- Stands between two sensors on one shaft: a speed generator in front, and magnetic position switches behind. The generator's stray field must not reach the switches.
- Datum: the plate's front face, z = 0, and the shaft axis.
- Three M3 studs on a 62 mm circle, 120° apart, pass through it. Hexagon stand-offs, 5.5 across flats, clamp it from both sides.
- In front: coil ends up to z −1.6, and a ring magnet 36 mm across.
- Through the middle turn two hubs that meet at z 0: one 24.9 mm across in front, one 22 mm behind.
- Behind: a flange 38 mm across turns from z 3.1. The switches sit 16 mm from the axis.
- Leads pass outside it, 42 mm from the axis.
- Closed room, about 100 °C. 3,000 a year.

Stray field is best caught by soft iron, so the plate is 1 mm DC01 sheet, zinc-plated against rust. It is flat and only 3,000 a year are needed, so it is laser-cut without a tool.

At 72 across it covers the generator's ring and coils and gives the stand-offs a full seat, and it stays 6 mm inside the leads. The bore is 28: small enough to leave little open round the shaft, and still 1.5 mm clear of the larger hub.

Three 3.4 mm holes slip over the studs. With 1 mm of thickness, 2.1 mm are left to the turning flange behind.

The part in CadQuery (millimetres):

```python
"""Screen plate."""

import cadquery as cq

CLEARANCE = {3: 3.4, 4: 4.5, 5: 5.5}
TACHO_CIRCLE = 62
TACHO_FIRST = 30
SCREEN_THICK = 1
SCREEN_D = 72
SCREEN_BORE = 28

screen = (
    cq.Workplane("XY")
    .circle(SCREEN_D / 2)
    .circle(SCREEN_BORE / 2)
    .polarArray(TACHO_CIRCLE / 2, TACHO_FIRST, 360, 3)
    .circle(CLEARANCE[3] / 2)
    .extrude(SCREEN_THICK)
)

result = screen
```
